A motor controller's housing closes onto a flat cover under a drone's rotor, and this seal keeps washing water, dust and pesticide out to IP65. With the motor's axis as datum, the housing's rim runs from x = -98 to 50 and is 64 mm wide, with 9 mm bevels at the two corners at x = 50 and a wall 2.2 mm thick. Six round lands, 5 mm across and 0.8 mm high, stand on the rim at x = -88, -35 and 16, y = ±28, where screw posts 7.3 mm across thicken the wall. They seat metal on metal under M3 screws, since the housing also carries the motor's thrust. The seal has to stay on the housing while this is lowered. There is free room for 10 mm in from the rim's outer edge. 1,800 are needed each year.

The lands fix the gap at 0.8 mm, so the seal's free thickness sets its squeeze. A 1 mm sheet is pressed by 0.2 mm, a fifth, however hard the screws are pulled. The screws clamp metal, and the rubber never carries the motor.

EPDM stands water and weather, and at 40 Shore A it closes without bowing the cover between screws. A flat ring can be cut from sheet on a steel-rule die, a cheap tool for 1,800 a year.

The band follows the rim's outline and is 4 mm wide, wider than the 2.2 mm wall. The spare 1.8 mm lies inside, so a small shift outward leaves the wall covered; a shift inward bares its outer edge by as much, and the lands keep that small. Round each screw it swells to a 9 mm disc. The holes are 4.8 mm and grip the 5 mm lands, which hold the gasket in place during assembly without glue.

The part in CadQuery (millimetres):

```python
"""Housing gasket."""

import cadquery as cq

SIDES = (1, -1)
CASE_GASKET_FREE = 1
CASE_GASKET_W = 4
CASE_X = (-98, 50)
CASE_W = 64
CASE_CHAMFER = 9
CASE_SCREWS = [(x, s * 28) for x in (-88, -35, 16) for s in SIDES]
CASE_LAND_D, CASE_GASKET_GRIP = 5, 0.2  # a land at each screw holds the gasket and seats through it on the cover


def pierce(body, points, d):
    return body.cut(cq.Workplane("XY").pushPoints(points).circle(d / 2).extrude(CASE_GASKET_FREE))


def case_outline(less=0.0):
    (x0, x1), w, c = CASE_X, CASE_W / 2 - less, CASE_CHAMFER - less * 0.6
    return (
        cq.Workplane("XY")
        .polyline([(x0 + less, -w), (x1 - less - c, -w), (x1 - less, c - w), (x1 - less, w - c), (x1 - less - c, w), (x0 + less, w)])
        .close()
        .extrude(CASE_GASKET_FREE)
        .edges("|Z")
        .fillet(max(4 - less, 1))
    )


room = pierce(case_outline(CASE_GASKET_W), CASE_SCREWS, 2 * CASE_GASKET_W + 1)
result = pierce(case_outline().cut(room), CASE_SCREWS, CASE_LAND_D - CASE_GASKET_GRIP)
```
